What's wanted is the front guide of an electric cylinder's rod. The chromed rod measures 39.96 mm and slides at up to 250 mm/s, with grease from the barrel and a wiper outside.

The guide sits in an aluminium cap. Taking the barrel's end face as zero, the cap offers room from 24 mm below to 6.5 mm above, where the wiper begins. Its lower part is a neck 49.4 mm outside, which must keep 2.5 mm of wall; the seat is bored to suit you. A soft end-stop ring on the rod, 46 mm outside, strikes the neck's lower end.

With the rod fully out, 333 N acts sideways 276 mm beyond the guide's middle, and the piston supports the rod 65 mm behind it. Yearly need: 300.

Taking moments about the piston, the guide carries 333 x 341/65 = 1.7 kN. Length is what lowers the pressure, so I use 28 of the 30.5 mm on offer: 1.7 kN over 40 x 28 mm is 1.6 N/mm². At 250 mm/s that is modest for greased phosphor bronze, which I turn from cored bar.

The outside is 44.08 mm, for a 44 mm seat. This leaves the neck 2.7 mm of wall and the bush 2 mm. The seat ends in a shoulder 4 mm above the barrel's end face, bored 41 mm, which backs the bush when the end-stop ring strikes it. Downward, the 0.08 mm interference is all that holds it. Pressing closes the bore by about 0.05 mm, so I turn it to 40.06. It ends near 40.01 and gives the rod 0.05 mm of play.

The lower end lies flush with the neck, so the end-stop ring lands on both. Half-millimetre chamfers at both ends lead in the bush and the rod.

CAD program (CadQuery, mm):

```python
"""Rod bush. z = 0 is its lower end, 24 below the barrel's end face; z points up, toward the wiper."""

import cadquery as cq

STROKE, LOW_SPARE, TOP_SPARE = 150, 8, 5  # working travel, and overrun to each buffer
EDGE = 0.5  # lead-in chamfer
PRESS_BUSH = 0.08  # interference of the rod bush; only this keeps it from sliding down out of its seat
HOUSING_H = 45
PLATE_T = 12
BLOCK_H = 16
BARREL_L = 285
SPIGOT_L = 7
Z_HOUSING = 15
Z_PLATE = Z_HOUSING + HOUSING_H
Z_BLOCK = Z_PLATE + PLATE_T
Z_BARREL = Z_BLOCK + BLOCK_H
Z_CAP = Z_BARREL + BARREL_L
Z_RETAINER = Z_BARREL + SPIGOT_L
RETAINER_T = 5
LOW_BUFFER_L = 20
TOP_BUFFER_L = 10
NUT_FLANGE_T = 10
Z_LOW_BUFFER = Z_RETAINER + RETAINER_T + LOW_SPARE  # this and what follows: rod drawn in
Z_NUT = Z_LOW_BUFFER + LOW_BUFFER_L
Z_PISTON = Z_NUT + NUT_FLANGE_T
PISTON_L = 46
Z_ROD = Z_PISTON + PISTON_L
ROD_D = 40
NECK_L = Z_CAP - (Z_ROD + TOP_BUFFER_L + STROKE + TOP_SPARE)  # the upper buffer meets the ends of neck and bush
BUSH_EASE = 0.06  # over ROD_D, as turned; pressing closes the bore by 0.05, and the chromed rod measures 39.96
BUSH_OD, BUSH_TOP = 44, 4  # the bush ends BUSH_TOP above the barrel
BUSH_L = NECK_L + BUSH_TOP


def turned(profile):
    """A half section of (radius, z) corners, to be revolved about Z."""
    return cq.Workplane("XZ").polyline(profile).close()


def ring_profile(inner, outer, length, edge=EDGE):
    a, b = inner / 2, outer / 2
    return [(a + edge, 0), (b - edge, 0), (b, edge), (b, length - edge), (b - edge, length), (a + edge, length), (a, length - edge), (a, edge)]


def make_ring(inner, outer, length, edge=EDGE):
    return turned(ring_profile(inner, outer, length, edge)).revolve(360, (0, 0, 0), (0, 1, 0))


ROD_BUSH = (ROD_D + BUSH_EASE, BUSH_OD + PRESS_BUSH, BUSH_L)

result = make_ring(*ROD_BUSH)
```
